The reach encoder of a robot hangs under a cord drum behind the boom's tail, and this part carries it. The encoder's axis is upright, 65 mm behind the flat back of a crosspiece. Heights are from the slide line. The encoder's 80 mm flange bears upward at 89 mm; it has a 36 mm pilot 5 mm long and takes three M4 screws, from below, on a 69 mm circle. Its case is 56 mm across and reaches 92 mm below that seat. The drum's hub turns above it from 98.5 mm up. Two M8 screws come through the crosspiece 25 mm either side of centre at 72 mm. The cords pull the drum forward, at about 113 mm, with up to 50 N in all. Position matters more than strength, and the encoder should be shielded from knocks. Yearly need: two.

The encoder needs a square seat that does not move, so I mill the bracket from one block of 6061-T6 instead of bending or welding it. It is 37 mm high, from 60 to 97 mm, and clears the drum's hub by 1.5 mm.

An 82 mm pocket from below takes the 80 mm flange and ends at the 89 mm seat. The 8 mm left above it holds the pilot in a 36.04 mm bore and gives the M4 screws two diameters of thread. The pocket's 6 mm rim surrounds the flange and takes knocks there. But it ends at 60 mm and the encoder's case hangs down to -3 mm, so 63 mm of the case are bare. So each straight side has two M4 threads, 8 mm deep, 10 mm behind the crosspiece and at 66 and 90 mm, for a guard of 2 mm sheet bent round the rim. The guard is a piece of its own, which I ask the boom's designer to add: it reaches from the bracket's top down to -10 mm, 7 mm below the case, and four M4x8 screws hold it. Without it the 63 mm stay bare.

In plan it is a straight-sided tongue with a round end of 47 mm radius. The full 94 mm width bears on the crosspiece, and two M8 threads, 17 mm deep, stop short of the pocket. The 50 N pull runs 16 mm above the bracket's top, so it presses on the joint's upper edge and tries to open its foot. About that edge it asks 50 × 16 / 25 = 32 N of the two screws together, which is far below their preload, and the joint stays shut.

The model, in build123d:

```python
"""Pulley bracket. z is the height from the slide line; y runs forward, with the crosspiece's back at -717 and the encoder's axis at -782."""

from functools import cache
from math import acos, atan2, cos, degrees, hypot, radians, sin, tan
from build123d import *

EDGE_BREAK = 0.3  # chamfer at a thread's mouth where tap() is told broken=True; this part has none
TAIL_TOP = 98
TAIL_FACE = -717
REAR_PULLEY_Y = -782
REACH_SENSOR_Z, BRACKET_SCREWS = 89, [(x, 72) for x in (-25, 25)]
SENSOR_BOLTS = 69
GUARD_SCREWS = [(TAIL_FACE - 10, z) for z in (66, 90)]  # y and z on each straight side, for the guard round the encoder's case
PITCH = {3: 0.5, 4: 0.7, 5: 0.8, 6: 1, 8: 1.25, 10: 1.5, 12: 1.75, 16: 2}
X, Y, Z, O = Vector(1, 0, 0), Vector(0, 1, 0), Vector(0, 0, 1), (0, 0, 0)
CUT = Mode.SUBTRACT


def at(point=O, axis=Z, across=None):
    """A place: its origin, its z axis and its x axis."""
    axis = Vector(axis).normalized()
    other = Vector(across) if across is not None else (X if abs(axis.X) < 0.9 else Y)
    return Location(Plane(origin=point, z_dir=axis, x_dir=other - axis * other.dot(axis)))


def polar(r, angle):
    return r * cos(radians(angle)), r * sin(radians(angle))


def circle(d, count, start=0):
    """Points on a bolt circle."""
    return [polar(d / 2, start + 360 * k / count) for k in range(count)]


def path(points, closed=True):
    """Edges through corners (u, v), or (u, v, radius) where they are rounded."""
    corners, ends = [Vector(*p[:2]) for p in points], []
    for k, p in enumerate(points):
        here = corners[k]
        if len(p) < 3 or not p[2]:
            ends.append((here, None, here))
            continue
        a, b = (corners[k - 1] - here).normalized(), (corners[(k + 1) % len(points)] - here).normalized()
        half = acos(a.dot(b)) / 2
        ends.append((here + a * (p[2] / tan(half)), here + (a + b).normalized() * (p[2] / sin(half) - p[2]), here + b * (p[2] / tan(half))))
    edges = []
    for k, (start, mid, end) in enumerate(ends):
        if mid is not None:
            edges.append(Edge.make_three_point_arc(start, mid, end))
        following = ends[(k + 1) % len(ends)][0]
        if (closed or k + 1 < len(ends)) and (following - end).length > 1e-5:
            edges.append(Edge.make_line(end, following))
    return edges


def outline(points):
    return Face(Wire(path(points)))


def ear(first, last, centre, r):
    """An outline that runs from first, round a circle anticlockwise, to last."""
    def touch(p, way):
        u, v = p[0] - centre[0], p[1] - centre[1]
        return degrees(atan2(v, u) + way * acos(r / hypot(u, v)))
    start = touch(first, 1)
    span = (touch(last, -1) - start) % 360
    a, m, b = (Vector(*centre) + Vector(*polar(r, start + span * k / 2)) for k in range(3))
    return [Edge.make_line(first, a), Edge.make_three_point_arc(a, m, b), Edge.make_line(b, last)]


def pad(faces, start, end, plane=Plane.XY, mode=Mode.ADD):
    """Extrudes sketch faces from start to end along the plane's normal."""
    faces = faces if isinstance(faces, list) else [faces]
    extrude([plane.offset(start) * f for f in faces], end - start, dir=plane.z_dir, mode=mode)


def hole(points, way, d, depth, kind="drill", through=False, sink=0, pitch=None):
    """Holes from points along way. kind: drill, ream or tap (they end in the drill's point), flat (a counterbore), seat (bored) or bore (a seat with a lead-in)."""
    r, mouth = d / 2, sink / 2 or d / 2 + 0.5 * (kind == "bore")
    section = [(0, 0), (mouth, 0)] + [(r, mouth - r)] * (mouth > r) + [(r, depth)]
    if kind == "tap" and not through:
        pitch = pitch or PITCH[d]
        r, depth = round(d - pitch, 1) / 2, depth + 3 * pitch
        section += [(r, section[-1][1]), (r, depth)]
    section.append((0, depth + (0 if through or kind in ("flat", "seat", "bore") else r / tan(radians(59)))))
    tool = Solid.revolve(Plane.XZ * outline(section), 360, Axis.Z)
    add([at(p, way) * tool for p in points], mode=CUT)


def tap(points, way, d, depth, through=False, pitch=None, broken=False):
    hole(points, way, d, depth, "tap", through, (d + 2 * EDGE_BREAK) * broken, pitch)


@cache
def make_pulley_bracket():
    with BuildPart() as part:
        pad(Face(Wire([*ear((-47, TAIL_FACE), (47, TAIL_FACE), (0, REAR_PULLEY_Y), 47), Edge.make_line((47, TAIL_FACE), (-47, TAIL_FACE))])), 60, TAIL_TOP - 1)
        hole([(0, REAR_PULLEY_Y, 60)], Z, 82, REACH_SENSOR_Z - 60, "flat")
        hole([(0, REAR_PULLEY_Y, REACH_SENSOR_Z)], Z, 36.04, TAIL_TOP - 1 - REACH_SENSOR_Z, "bore", True)
        tap([(x, REAR_PULLEY_Y - y, REACH_SENSOR_Z) for x, y in circle(SENSOR_BOLTS, 3)], Z, 4, TAIL_TOP - 1 - REACH_SENSOR_Z, True)
        tap([(x, TAIL_FACE, z) for x, z in BRACKET_SCREWS], -Y, 8, 17)
        for s in (1, -1):
            tap([(s * 47, y, z) for y, z in GUARD_SCREWS], -s * X, 4, 8)
    return part.part


result = make_pulley_bracket()
```
